It joins a flash lamp to a measuring head and guides a filter slide across the flash beam. 300 a year.

Datum: beam axis at the head's vertical mounting face; y across, v up, w outward, in mm.
- Head: M3 threads at v −3 and 37, y ±52.5; 3 mm dowels at v 7, y ±52.5, standing 6 out.
- Slide: 58 long, 8 thick, v −11 to 22, with a 5 thick rack on to v 30.8. It lies at the mounting face and travels ±18 in y; the housing must stop it.
- NEMA 11 motor, axis at v 37.2: 22 pilot, M2.5 on a 23 square, 20 shaft. Its pinion meshes with the rack.
- Lens: 20 across, seated at w 9.5.
- Flash module, 30 × 44, outside on the beam: M3 at y ±27.
- Home sensor M5 × 0.5 at v 27, y 33.
- A deck lies 18 below the beam.
- No stray light.

Slide, lens, lamp and motor all refer to one beam, so I put their seats in a single block of 6061, milled and anodised black.

The motor's shaft sets the thickness. From the outer face it must reach the pinion beside a slide that lies at the mounting face. At 21 mm the 20 mm shaft ends 1 mm short of that face.

The slide runs in a stepped channel with 0.15 mm of play at each side. The channel is 94 mm long, the slide plus its travel, so its ends are the stops. Beyond them 11 mm of solid wall carries the fixing screws and dowels in its middle.

The motor's screws enter from the mounting face. Their counterbores leave 10 mm of metal, so that 12 mm screws enter the motor by 2 mm. The lens rests on a ledge 1.2 mm above the channel, and a 17 mm bore passes the light. The lower edge is 15 mm under the beam, 3 mm clear of the deck.

CAD program (FreeCAD, mm):

```python
"""Flash housing. The origin is the brief's datum, but x runs down: x = -v, y = y, z = w."""

import FreeCAD as App
import Part
from FreeCAD import Vector


def grid(xs, ys):
    return [(x, y) for x in xs for y in ys]


def both(size, middle=0):
    return (middle - size, middle + size)


UP = Vector(0, 0, 1)
DOWN = Vector(0, 0, -1)
PITCH = {2: 0.4, 2.5: 0.45, 3: 0.5, 4: 0.7, 5: 0.8, 6: 1}
CLEARANCE = {2: 2.4, 2.5: 2.9, 3: 3.4, 4: 4.5, 5: 5.5, 6: 6.6}
COUNTERBORE = {2: 4.2, 2.5: 5, 3: 6, 4: 8}
LEAD_IN = 0.5
DOWEL_SLIP = {3: 3.1, 4: 4.1}
GLASS_PLAY = 0.1
NEMA = {17: (42.3, 31, 3, 4.5, 24), 11: (28, 23, 2.5, 2.5, 20)}  # side, screw pitch, thread, its depth, shaft
PILOT_BORE = 22.1
SENSOR_D = 5
LENSES = [(6, 10), (14, 20), (14, 25), (20, 30), (20, 60), (25, 40), (25, 70)]
LENS_BORE = {d: d + GLASS_PLAY for d, _ in LENSES}
BEAM_Z = 15
MODULE = 0.8
PINION_TEETH = 18
PINION_R = MODULE * PINION_TEETH / 2
SLIDE_T, RACK_T, SLIDE_STEP, RACK_X, SLIDE_PLAY, WAY_T, WAY_SENSOR = 8, 5, -22, -30, 0.15, 21, (-27, 33)
PINION_X = RACK_X - PINION_R
FLASH_PITCH = 18
FLASH_L = 58
FLASH_EDGE = 11
WAY_X = -53
WAY_Y = 58
FLASH_SCREWS = grid((3, -37), both(52.5))
FLASH_DOWELS = grid((-7,), both(52.5))
FLASH_LAMP_SCREW = 27


def level(points, z):
    return [(x, y, z) for x, y in points]


def moved(points, dx, dy):
    return [(x + dx, y + dy) for x, y in points]


def block(xs, ys, zs, r):
    """A box between the limits, its upright edges rounded."""
    low = Vector(min(xs), min(ys), min(zs))
    box = Part.makeBox(*(max(s) - min(s) for s in (xs, ys, zs)), low)
    middle = sum(zs) / 2
    return box.makeFillet(r, [e for e in box.Edges if abs(e.CenterOfMass.z - middle) < 0.01])


def drill(points, d, depth, way=DOWN):
    return [Part.makeCylinder(d / 2, depth, Vector(*p), way) for p in points]


def countersink(points, d, to, way=DOWN):
    return [Part.makeCone(d / 2, to / 2, (d - to) / 2, Vector(*p), way) for p in points]


def seat(points, d, depth, way=DOWN):
    """A fitting bore with a lead-in."""
    return drill(points, d, depth, way) + countersink(points, d + 2 * LEAD_IN, d, way)


def tap(points, m, depth, way=DOWN):
    """A blind thread, its core drilled three pitches deeper."""
    return drill(points, m, depth, way) + drill(points, round(m - PITCH[m], 2), depth + 3 * PITCH[m], way)


def clear(points, m, depth, way=DOWN, sink=0):
    """A screw's clearance hole, counterbored by sink."""
    holes = drill(points, CLEARANCE[m], depth, way)
    if sink:
        holes += drill(points, COUNTERBORE[m], sink, way)
    return holes


def motor_screws(size, x=0, y=0):
    return moved(grid(both(NEMA[size][1] / 2), both(NEMA[size][1] / 2)), x, y)


def slideway(edge, half):
    """The channel for a slide in the face z = 0, with its motor's seat and its home sensor."""
    cuts = [
        block((SLIDE_STEP - SLIDE_PLAY, edge + SLIDE_PLAY), both(half), (0, SLIDE_T + 2 * SLIDE_PLAY), 3),
        block((RACK_X - MODULE - 3, edge + SLIDE_PLAY), both(half), (0, RACK_T + 0.6), 3),
    ]
    cuts += seat([(PINION_X, 0, WAY_T)], PILOT_BORE, WAY_T)
    cuts += clear(level(motor_screws(11, PINION_X), 0), 2.5, WAY_T, UP, WAY_T - 10)
    cuts += drill([(*WAY_SENSOR, WAY_T)], SENSOR_D, WAY_T)
    return cuts


FLASH_LENS_SEAT = 11.5

housing = block((WAY_X, BEAM_Z), both(WAY_Y), (0, WAY_T), 2)
cuts = slideway(FLASH_EDGE, FLASH_L / 2 + FLASH_PITCH)
cuts += seat([(0, 0, WAY_T)], LENS_BORE[20], FLASH_LENS_SEAT)
cuts += drill([(0, 0, WAY_T)], 17, WAY_T)
cuts += clear(level(FLASH_SCREWS, WAY_T), 3, WAY_T, DOWN, 7)
cuts += drill(level(FLASH_DOWELS, 0), DOWEL_SLIP[3], 7, UP)
cuts += tap([(0, y, WAY_T) for y in both(FLASH_LAMP_SCREW)], 3, 8)
for tool in cuts:
    housing = housing.cut(tool)

result = housing.removeSplitter()
Part.show(result)
```
